When a washer's gun is shut, a non-return valve must trap up to 190 bar in the hose without a drip, because the trapped pressure keeps the pump on bypass. Please design its moving piece.

Datum: the seat's flat face, with downstream positive. The seat has a 5.5 mm bore that opens in a 60° cone to 6.9 mm at the face. Downstream is a cage with a bore of about 7.8 mm. A fixed stop stands at +4.5 mm, and the piece should lift 1.5 mm. A closing spring, 4.2 mm inside and 5 mm outside, ends at +1.5 mm when shut and must be kept central.

About 7.5 L/min of clean tap water passes. 50,000 a year.

Metal on metal would let the hose pressure bleed away, so this poppet seals with rubber and rests on metal. An O-ring, 3.5 × 1.5 mm, sits on a neck 3.6 mm in diameter and 1.8 mm long and closes in the seat's cone. A 5.4 mm nose, 0.6 mm long, keeps it on the neck and still passes the 5.5 mm bore.

The disc is 7.5 mm in diameter and 1.5 mm thick. It lands on the seat's face and limits how far the ring is squeezed. Pressure over the cone's mouth is at most 37 mm² × 19 MPa = 710 N, on a land of 6.8 mm²: 105 MPa.

The neck's length gives the ring room. When shut, the neck, disc, nose and seat enclose 32.4 mm³. The ring fills 27.8 mm³ of it, and needs 31.3 mm³ if its cord is at the upper limit of 1.58 mm. A neck 1.5 mm long would leave 28.3 mm³, and such a ring would hold the disc off the seat.

The nose's diameter gives the ring support. At 190 bar even a 90 Shore A ring should have a gap of only about 0.05 mm, which is what this nose leaves in the bore; a 5 mm nose would leave 0.25 mm, and the ring would be forced into it. The nose is therefore turned to 5.40–5.42 mm, and the seat's designer is asked to ream the bore to 5.5 H8, as a drilled one can be 0.1 mm wide and would double the gap. At full lift 5.3 mm² stays open round the nose, which costs about 6 bar at a flow coefficient of 0.7.

Behind the disc a 3.6 mm stem centres the spring. It ends 3 mm above the seat, which leaves the 1.5 mm lift to the stop.

All steps are round and share one axis, so the piece is turned, grooved and parted from C360 brass bar in one chucking.

The part in FreeCAD (millimetres):

```python
"""Return poppet. z = 0 is the nose's tip, 2.4 mm upstream of the seat's face; +z is downstream."""

import FreeCAD as App
import Part
from FreeCAD import Vector

POPPET_D, POPPET_T, POPPET_STEM_D, POPPET_H = 7.5, 1.5, 3.6, 3

NOSE_T = 0.6
SEAT_Z = NOSE_T + 1.8  # room for the thickest ring
TOP_Z = SEAT_Z + POPPET_H

nose = Part.makeCylinder(5.4 / 2, NOSE_T)  # 0.05 clear of the seat's bore all round, so that the ring can't extrude
neck = Part.makeCylinder(POPPET_STEM_D / 2, SEAT_Z - NOSE_T, Vector(0, 0, NOSE_T))
head = Part.makeCylinder(POPPET_D / 2, POPPET_T, Vector(0, 0, SEAT_Z))
stem = Part.makeCylinder(POPPET_STEM_D / 2, POPPET_H - POPPET_T, Vector(0, 0, SEAT_Z + POPPET_T))
body = nose.multiFuse([neck, head, stem]).removeSplitter()

end_edges = [
    e for e in body.Edges
    if abs(e.CenterOfMass.z) < 1e-4 or abs(e.CenterOfMass.z - TOP_Z) < 1e-4
]
result = body.makeChamfer(0.2, end_edges)
Part.show(result)
```
